The rail across the top front of a display cabinet carries the bar on which two sliding doors hang. Positions are from the middle of its lower edge.

- Corner stiles: 22 thick, inner edges at 615 to either side. Mortises 8 wide, 78 high over their round ends, 26 deep, centred 65 up and 11 behind the face.
- Two centre stiles below, each with an 8 x 40 dowel at 203 to either side and 11 behind the face, half in each piece.
- Bar: five M10 studs, 26 up, at 0, 300 and 600 to either side. They are 35 long, with 24 mm flanges in front and a 20 mm washer and nut behind.
- Worst load: 331 N down on one stud, 21 in front of the face.
- A crown 70 high covers the face down from the roof, which is 130 up.
- The mortiser takes 1.25 m at most.
- 300 a year.

With its tenons this rail is 1280 long, too long for the mortiser. It therefore has tenons and drilled holes, and no mortises.

It is mahogany, 22 thick to lie flush with the stiles, and 130 high. The crown takes 70 of that and leaves 60 of face for the bar and rollers.

The tenons are 7.8 thick, 25 long and 70 high. The 30 shoulder above each leaves solid wood over the mortise at the stile's open end. The tenons' roots are relieved for the cutter.

Five 10.5 holes take the studs. The worst load pulls on one stud with about 331 x 21 / 12 = 580 N. Under the washer that is 2.5 MPa on the wood, which it can take. Two dowel holes, 21 deep, locate the centre stiles.

The part in CadQuery (millimetres):

```python
"""Head rail. The origin is on its face at mid-height, 65 above the middle of its lower edge."""

import cadquery as cq

WIDTH = 1350
HUTCH_H = 1210
BOARD = 22
HEAD_H = 130
STILE_W = 60
FIT = 0.2
TENON_T = 8
TENON_L = 25
RELIEF_D = 6
DOWEL_D = 8
DOWEL_L = 40
CENTRE_DOWEL = 13
HEAD_SHOULDER = 30
DOOR_W = 435
UPPER_H, UPPER_Z, UPPER_STILE = 1050, 48, 55
TRACK_D = 16
LIFT = 2  # 3 less than the depth of a roller's groove, so a door can't be lifted off
SPACERS_A_TRACK = 5
SPACER_PITCH = 300
SPACER_DROP = 2
STUD_HOLE = 10.5
SIDES = (-1, 1)
MID = BOARD / 2
SPAN = WIDTH - 2 * STILE_W
LIGHT_W = DOOR_W - 2 * UPPER_STILE
CENTRE_X = (LIGHT_W + UPPER_STILE) / 2
TRACK_UP = LIFT + TRACK_D / 2
HUTCH_TRACK = UPPER_Z + UPPER_H + TRACK_UP
SPACER_X = [(k - SPACERS_A_TRACK // 2) * SPACER_PITCH for k in range(SPACERS_A_TRACK)]
HUTCH_DOWELS = [s * (CENTRE_X + CENTRE_DOWEL) for s in SIDES]


def tenoned(length, width, shoulder, tenon=TENON_L):
    """A rail with a tenon at each end, relieved at its root for the cutter; its show face is y = 0."""
    middle = cq.Workplane("XZ", origin=(0, MID, 0))
    reliefs = (
        middle.rarray(length + RELIEF_D, width - 2 * shoulder, 2, 2)
        .circle(RELIEF_D / 2)
        .extrude(TENON_T, both=True)
    )
    tenons = (
        middle.rect(length + 2 * tenon, width - 2 * shoulder)
        .extrude((TENON_T - FIT) / 2, both=True)
        .cut(reliefs)
    )
    return (
        cq.Workplane("XY")
        .box(length, BOARD, width, centered=(True, False, True))
        .union(tenons)
    )


height = HEAD_H
shoulder = HEAD_SHOULDER
dowels = HUTCH_DOWELS
track = HUTCH_TRACK - HUTCH_H

dowel_holes = (
    cq.Workplane("XY", origin=(0, MID, -height / 2))
    .pushPoints([(x, 0) for x in dowels])
    .circle(DOWEL_D / 2)
    .extrude(DOWEL_L / 2 + 1)
)
stud_holes = (
    cq.Workplane("XZ")
    .pushPoints([(x, height / 2 + track - SPACER_DROP) for x in SPACER_X])
    .circle(STUD_HOLE / 2)
    .extrude(2 * BOARD, both=True)
)

rail = tenoned(SPAN, height, shoulder).cut(dowel_holes).cut(stud_holes)

result = rail
```
